- Closes the front end of a machine's travelling leg and the open strip on top of it. One pattern must fit left and right legs, which are mirror images.
- Datum: the leg's middle plane and the floor.
- The leg is 344 mm wide. Its top lies at a height of 1076 mm, and its inner wall ends at 425 mm. M6 threads in the wall ends: ±166 mm, at 690 and 1000 mm. The strip on top is 150 mm deep.
- Passing below: a rail and rack on a pad within ±70 mm, up to 480 mm high; cover guides within ±150 mm, up to 438 mm.
- An absorber's 35 mm head must reach the leg at 58 mm off the middle, 524 mm high.
- A dust bellows, 290 mm wide and with its top at a height of 640 mm, is taped to the front.
- 24 a year.

One sheet with one fold covers both openings. It is 2 mm DC01, 344 mm wide: 653 mm of front, then a 150 mm lid that lies on the leg. It is laser cut, folded and painted, and four M6 screws hold it.

The lower edge is cut out in two steps. A slot 170 mm wide rises to 485 mm, which clears the rail's top by 5 mm. A wider one of 308 mm rises to 442 mm and clears the cover guides by 4 mm. Both are symmetrical, so the cover fits either leg.

For the same reason there are two 50 mm absorber holes, at ±58 mm, though each leg uses one. They give the head 7.5 mm all round. Both lie within the bellows' outline, so they let no dust in.

The model, in build123d:

```python
"""Leg front cover.

x = 0 is the leg's middle plane. y runs up from the cover's lower edge, which lies 425 mm above the floor, and z runs back from its front face.
"""

from types import SimpleNamespace as Sizes
from build123d import *

HANGING = (Align.CENTER, Align.CENTER, Align.MAX)


def row(count, pitch, middle=0):
    return [middle + (i - (count - 1) / 2) * pitch for i in range(count)]


def grid(xs, ys):
    return [(x, y) for x in xs for y in ys]


CLEAR = {3: 3.4, 4: 4.5, 5: 5.5, 6: 6.6, 8: 9, 10: 11, 12: 13.5, 16: 17.5, 20: 22, 24: 26}
GUIDE_45 = Sizes(w=45, h=38, pitch=105, bolt=12, sink=17, block_w=86, block_h=70, block_l=139, block_bolt=10, holes=60, depth=17, skirt=9.5)
DRIVE_WALL = 24
BEAM_BOTTOM = 170
BEAM_W = 200
BEAM_H = 250
BEAM_TOP = BEAM_BOTTOM + BEAM_H
PAD_T = 22
X_SEAT = BEAM_TOP + PAD_T
X_GUIDE = Sizes(shelf=50, lip=20, leg=40)
X_STOP_AT = 58
ABSORBER_WAY = 50
LEG_Y, LEG_L, LEG_W, LEG_WALL = 2220, 1240, 320, 12
LEG_OUT = LEG_W / 2 + LEG_WALL
SOLE_T, SLAB_T = DRIVE_WALL, 27  # sole; cap and bridge foot
SOLE_Z = X_SEAT + GUIDE_45.block_h
LEG_SKIRT = 425
SHEET = 2
LEG_COVER_ZS = (690, 1000)
BRIDGE_FRONT = 1825
BRIDGE_D = 500
BRIDGE_BOTTOM = 1130
BRIDGE_Y = BRIDGE_FRONT + BRIDGE_D / 2
CAP_Z = BRIDGE_BOTTOM - 2 * SLAB_T
CAP_L = 650


def holes(d, spots, face, depth=None):
    """Holes sunk into a face (a height, or a place); without a depth they go right through."""
    face = face if isinstance(face, Location) else Pos(0, 0, face)
    with Locations(*[face * Pos(*spot) for spot in spots]):
        if depth:
            Cylinder(d / 2, depth, align=HANGING, mode=Mode.SUBTRACT)
        else:
            Hole(d / 2)


def brick(xs, ys, zs, mode=Mode.ADD):
    with Locations((min(xs), min(ys), min(zs))):
        Box(*(abs(b - a) for a, b in (xs, ys, zs)), align=Align.MIN, mode=mode)


def span(width, middle=0):
    return middle - width / 2, middle + width / 2


def outline(points):
    """A face through points; a third number rounds that corner."""
    with BuildSketch() as sketch:
        with BuildLine():
            Polyline(*[p[:2] for p in points], close=True)
        make_face()
        for x, y, r in (p for p in points if len(p) > 2):
            fillet(sketch.vertices().sort_by_distance((x, y, 0))[0], r)
    face = sketch.sketch.face()
    return face if face.normal_at().Z > 0 else -face


def shifted(points, by):
    """A polyline moved to its left."""
    points = [Vector(*p) for p in points]
    normals = [Vector(0, 0, 1).cross((b - a).normalized()) for a, b in zip(points, points[1:])]
    pairs = zip(normals[:1] + normals, normals + normals[-1:])
    return [tuple(p + (m + n) * (by / (1 + m.dot(n))))[:2] for p, (m, n) in zip(points, pairs)]


def folded(points, t, r=None):
    """The section of a folded sheet: one face runs through points, and the metal lies to its left."""
    r = r or t
    turns_left = [(b[0] - a[0]) * (c[1] - b[1]) > (b[1] - a[1]) * (c[0] - b[0]) for a, b, c in zip(points, points[1:], points[2:])]
    faces = []
    for side, inner in ((points, False), (shifted(points, t), True)):
        bends = [(*p, r if left == inner else r + t) for p, left in zip(side[1:], turns_left)]
        faces.append([side[0], *bends, side[-1]])
    return outline(faces[0] + faces[1][::-1])


X_BUFFER_Z = SOLE_Z + SOLE_T / 2
lid = BRIDGE_Y - CAP_L / 2 - (LEG_Y - LEG_L / 2)

height = CAP_Z + SHEET - LEG_SKIRT
with BuildPart() as part:
    extrude(Plane.YZ * folded([(0, 0), (height, 0), (height, lid)], SHEET), LEG_OUT, both=True)
    brick(span(170), (0, X_SEAT + GUIDE_45.h + 5 - LEG_SKIRT), (0, SHEET), Mode.SUBTRACT)
    brick(span(BEAM_W + 2 * X_GUIDE.shelf + 8), (0, BEAM_TOP + X_GUIDE.lip + 2 - LEG_SKIRT), (0, SHEET), Mode.SUBTRACT)
    holes(CLEAR[6], grid(row(2, LEG_W + LEG_WALL), [z - LEG_SKIRT for z in LEG_COVER_ZS]), SHEET)
    holes(ABSORBER_WAY, grid(row(2, 2 * X_STOP_AT), [X_BUFFER_Z - LEG_SKIRT]), SHEET)  # inside the bellows, for the absorber's head on either leg

result = part.part
```
